- Joins a welded robot bracket to the wall of a station, and must come off again.
- Datum: the bracket's top edge and its centreline.
- The wall is 5 mm sheet with clearance holes for six M10 screws at ±78 mm, 51, 129 and 207 mm below the top. They are driven from inside the wall, by one fitter who can't also hold nuts in the bracket.
- Two cables, 11 and 5 mm thick, pass 64 mm to one side, 90 mm below the top, through a rubber grommet whose lip is 30 mm across and stands 2 mm out of the wall.
- Two cheeks, 201 mm high with outer faces at ±100 mm, and a top plate are welded to its front.
- Moment at the wall: up to 490 N m.
- Quantity: 200 a year.

The screws arrive from behind and nobody holds nuts in front, so the plate itself must hold the thread. That sets its thickness: 10 mm gives an M10 screw one diameter of engagement.

If the bracket tips about its lower edge, the upper pair of screws takes most of the load: 490 N m x 175 / (2 x (19² + 97² + 175²)) mm gives about 1.1 kN each, far below what M10 holds.

The plate is 220 mm wide and 226 mm high. It stands 10 mm out beside each cheek and 25 mm below them, which leaves a ledge for fillet welds. The cable hole is 33 mm, so the plate lies flat on the wall around the grommet's 30 mm lip. It is laser-cut from S235, tapped, and coated after welding.

CAD program (CadQuery, mm):

```python
"""Bracket back, drawn in its place on the station: z = 0 is the floor, and the bracket's top edge is at z = 851.
Its centreline is at y = 0, and the wall's outer face at x = 455."""

import cadquery as cq

SIDES = (1, -1)
WALL_OUT = 455
BRACKET_BACK_T = 10
BRACKET_W = 200
BRACKET_TOP = 851
BRACKET_FOOT = 625
BRACKET_SCREWS = [(s * 78, z) for s in SIDES for z in (644, 722, 800)]
BRACKET_CABLE_AT, GROMMET_D = (64, 761), 25


def section_at(x):
    """A workplane across x, with y to the right and z up."""
    return cq.Workplane("YZ", origin=(x, 0, 0))


def drill(places, diameter, depth):
    return section_at(WALL_OUT).pushPoints(places).circle(diameter / 2).extrude(depth)


plate = (
    section_at(WALL_OUT)
    .center(0, (BRACKET_FOOT + BRACKET_TOP) / 2)
    .rect(BRACKET_W + 20, BRACKET_TOP - BRACKET_FOOT)
    .extrude(BRACKET_BACK_T)
    .edges("|X")
    .fillet(8)
    .cut(drill(BRACKET_SCREWS, 10, BRACKET_BACK_T))
    .cut(drill([BRACKET_CABLE_AT], GROMMET_D + 8, BRACKET_BACK_T))
)

result = plate
```
